- Shaft across a walking toy. It drives a leg at each end. The toy has two, so 400,000 are needed a year.
- Datum: the shaft's middle; distances hold on both sides.
- Bearings: plastic slots 1.6 mm wide, in walls from 4.45 to 5.45 mm and from 7.95 to 9.8 mm.
- A moulded pinion, 2 mm wide, sits from 5.7 to 7.7 mm on one side only. It must stop there by itself when pushed on, with its teeth in step with the cranks. Its keyed bore opens toward the middle in a lead-in cone, 2.04 mm wide at the face and 1.5 mm wide at 0.25 mm deep.
- A moulded crank at each end grips the shaft from 9.9 to 12 mm. The two crank pins must end up exactly opposed, and each crank's bore sets its own pin at 90° to its key.
- Torque: 2.6 N mm.
- A finger on a foot puts 8.9 N across the shaft, 13.6 mm from the middle.
- Indoor use, light grease, no upkeep.

Bending decides the diameter. If the inner wall alone carries the shaft, the moment 5.95 mm from the middle is 8.9 × 7.7 = 68.5 N mm. On 1.5 mm wire with a 0.25 mm flat that gives about 274 MPa. Drawn C45 stands this, and a plastic shaft would not.

The shaft is 24 mm long, cut from wire, with one flat formed in the die and the other trimmed. Turning 400,000 a year would waste time on a piece that is almost plain wire. It is nickel-plated against rust.

Both flats lie on the same side. As each crank sets its pin square to its flat, the cranks can only go on opposed.

Each flat starts 5.95 mm from the middle. Its shoulder falls inside the pinion's lead-in and stops it in place. The shaft is also fully round where the inner walls carry it. Being the same from either end, it cannot be fitted the wrong way round. Knurls under the hubs help the press fits to hold. The pinion's knurl is repeated on the other side, so that either end can take the pinion.

The part in OpenSCAD (millimetres):

```openscad
// Crankshaft, along z from one end at z = 0; its middle, the brief's datum, lies at z = 12. A flat at each end clocks pinion and cranks; the pinion stops on its shoulder.

$fn = 96;

SHAFT_D = 1.5;
SHAFT_L = 24;
SHAFT_FLAT = 0.25;
CRANK_PINION_Y = 5.7;
SHAFT_SHOULDER_Y = CRANK_PINION_Y + SHAFT_FLAT;  // inside the pinion's lead-in, which seats on it

// Its knurls, one for a crank and one for the pinion at each end, are left plain
module wire_shaft(d, length) {
    r = d / 2;
    c = d / 10;
    rotate_extrude()
        polygon([
            [0, 0], [r - c, 0], [r, c],
            [r, length - c], [r - c, length], [0, length]
        ]);
}

difference() {
    wire_shaft(SHAFT_D, SHAFT_L);
    for (z = [0, SHAFT_L])
        translate([SHAFT_FLAT - SHAFT_D, 0, z])
            cube([SHAFT_D, SHAFT_D, SHAFT_L - 2 * SHAFT_SHOULDER_Y], center = true);
}
```
